Landing gear of an 8.6 kg survey drone: two plate hoops stand across the craft, one in front and one behind. On each side a straight member ties their feet together, and this is that member.

- The hoops' inner faces are 343 mm apart.
- At each end sits a fitting with a 1 mm flange against the hoop and a round shank, 5.8 mm across and 15 mm long, that goes into the member.
- The ground lies 6.5 mm below the member's axis. On flat ground the hoops' feet touch first.
- Worst load: the craft is set down with a stone under the middle of one member. Half its weight, 42 N, comes on suddenly, so count 84 N.
- Wet grass, grit, -40 to +45 °C.
- 100 a year.

Between the two flanges there are 341 mm to fill, and the shanks want a 6 mm bore with 0.1 mm of glue all round. A plain tube does it, sawn to length.

The stone decides the wall. 84 N in the middle of 341 mm gives 84 x 341 / 4 = 7,160 N mm. An 8 x 1 mm tube has a section modulus of 34 mm³, so it sees 208 MPa. In 7075-T6, which yields at 503 MPa, that leaves a factor of 2.4; 6061 at 276 MPa would leave only 1.3. A 0.5 mm wall round the same bore would come to 462 MPa, a factor of only 1.1 even in 7075.

At 8 mm across, the tube hangs 2.5 mm above flat ground, so the hoops' feet take normal landings. A hard touchdown on a stone can still bend it. It is a cheap piece to replace.

The model, in CadQuery:

```python
"""Skid."""

import cadquery as cq

HOOP_Y = 170
HOOP_T = 6
HOOP_PAD_T = 15
HOOP_BACK = HOOP_PAD_T / 2 - HOOP_T
SKID_D = 8
SKID_WALL = 1
SKID_PLUG_FLANGE = 1
SKID_L = 2 * (HOOP_Y + HOOP_BACK - SKID_PLUG_FLANGE)

result = (
    cq.Workplane("XY")
    .circle(SKID_D / 2)
    .circle(SKID_D / 2 - SKID_WALL)
    .extrude(SKID_L / 2, both=True)
)
```
